The nose of a robot's cover has a low ledge at each front corner, open on top. Close it. We need 300 a year, half for the left and half for the right.

Left side, with x from the robot's middle, y back from its drive axle, and heights from the ground: an upright band, 1.5 thick, forms the ledge's outside. It starts at the cover's front wall, comes forward along x 66, turns with an outside radius of 3, runs along y −625.5, turns with an outside radius of 58 and follows x 297.5 back to y −548. Its upper edge is at 74.5. The cover's front wall has its outer face at y −583 and ends at height 76. Behind that wall a laser's housing stands on this piece, from x 241.5 to 276.5 and back to y −557.5.

Band and wall are brushed stainless and welded. People wipe it daily with bare hands, and lean on it.

The gap between the band's edge at 74.5 and the wall's at 76 is 1.5, so a flat sheet of that thickness fills it, in stainless 304 to match what it is welded to.

Outside, it follows the band: the same ends and the same 58 radius, with a 3 mm radius at the inner corner. At the back it runs on 8 mm under the front wall, to y −575, so the weld has metal on both sides and no gap shows. From x 239.5 outward it reaches back to y −548, and there it becomes the floor under the laser's housing.

The piece is flat, so the right-hand one is this one turned over. Its cut edges are therefore broken by 0.2 on both faces, which also suits bare hands. One laser-cut blank serves both sides.

CAD program (CadQuery, mm):

```python
"""Ledge top. It runs on under the wall, and is the floor of the laser pocket. z = 0 is the middle of the sheet, 75.25 above the ground."""

import cadquery as cq

HALF_W, HALF_L = 297.5, 583  # outer faces of the walls
SKIN = 1.5  # sheet of walls, skirt and pockets; also its inside bend radius
EDGE_BREAK = 0.2  # brushed onto the cut edges of shells and ledges
NOSE_Y, NOSE_R, NOSE_GAP = 625.5, 56.5, 66  # ledges: front face, inside corner radius, inner ends
LEDGE_END, LEDGE_IN = 548, 8  # where a ledge meets the side wall; how far its top runs on under the wall
LASER_X = 259
LASER_POCKET = (29, 35, 20)

pocket = LASER_X - LASER_POCKET[0] / 2 - 5
top = (
    cq.Workplane("XY")
    .polyline([
        (NOSE_GAP, -NOSE_Y),
        (HALF_W, -NOSE_Y),
        (HALF_W, -LEDGE_END),
        (pocket, -LEDGE_END),
        (pocket, LEDGE_IN - HALF_L),
        (NOSE_GAP, LEDGE_IN - HALF_L),
    ])
    .close()
    .extrude(SKIN / 2, both=True)
    .edges(cq.selectors.NearestToPointSelector((NOSE_GAP, -NOSE_Y, 0)))
    .fillet(2 * SKIN)
    .edges(cq.selectors.NearestToPointSelector((HALF_W, -NOSE_Y, 0)))
    .fillet(NOSE_R + SKIN)
    .edges(cq.selectors.NearestToPointSelector((pocket, LEDGE_IN - HALF_L, 0)))
    .fillet(3)
    .faces("|Z")
    .edges()
    .chamfer(EDGE_BREAK)
)

result = top
```
